The underside of a loose bench cushion lies on bare wooden boards and, along its front edge, on a wooden rail level with them. It must not creep forward when people get up. Please design that piece of the cover.

The cushion's side walls measure 980 × 572 mm over their outer faces. Each wall, with its turned-in edge, takes up 4 mm of that at every side. A 4 mm piping cord runs all round in the seam between wall and underside. Every piece of the cover is sewn with 12 mm beyond the stitches. Inside lies a foam core of 966 × 558 mm, wrapped in wadding on its top and sides.

Two people sit on it, 1600 N together. The cover comes off for washing. 40 a year, cut without dies.

Creep is the main risk, so this is a non-slip fabric, 1 mm thick, in the colour of the cover. It stays flat, because the bare face of the foam rests on it and the boards and the front rail support it nearly everywhere.

Taking 4 mm off each side leaves a base of 972 × 564 mm. All four edges turn up 16 mm: 4 mm behind the piping and 12 mm of seam allowance. Allowing for the folds, that is a flat blank of about 1001 × 593 mm, cut by laser, so no die is needed. The fabric's non-slip coating must be free of PVC, which gives off toxic hydrogen chloride under the laser.

The turned-up edges stop 2.5 mm short of each corner. Without these notches two layers would meet there and bunch inside the seam. They cut about 5 mm past the line of stitches, so at each corner the seam must be taken in past the notch, or a hole stays open there.

CAD program (CadQuery, mm):

```python
"""Cover bottom. Flat, its allowances turned up along the whole of each side and clipped at the corners."""

import cadquery as cq

CUSHION_L = 980
CUSHION_D = 572
PIPING_D = 4
CLOTH, FOLD_R = 1, 1
ALLOWANCE = 12
FOLD = FOLD_R + CLOTH  # outer radius of a fold
HEM = 2 * FOLD  # a band and its turned allowance: top and bottom lie so far in
SKIRT = PIPING_D + ALLOWANCE  # what top and bottom turn in behind the piping

length, depth, r = CUSHION_L - 2 * HEM, CUSHION_D - 2 * HEM, 2 * CLOTH


def folded(plane, across, along):
    """The cloth with two opposite sides turned up."""
    return (
        cq.Workplane(plane)
        .moveTo(-across / 2, SKIRT)
        .vLineTo(r)
        .tangentArcPoint((r, -r))
        .hLineTo(across / 2 - r)
        .tangentArcPoint((r, r))
        .vLineTo(SKIRT)
        .hLine(-CLOTH)
        .vLineTo(r)
        .tangentArcPoint((CLOTH - r, CLOTH - r))
        .hLineTo(-across / 2 + r)
        .tangentArcPoint((CLOTH - r, r - CLOTH))
        .vLineTo(SKIRT)
        .close()
        .extrude(along / 2 - r - CLOTH / 2, both=True)
    )


result = folded("YZ", depth, length).union(folded("XZ", length, depth))
```
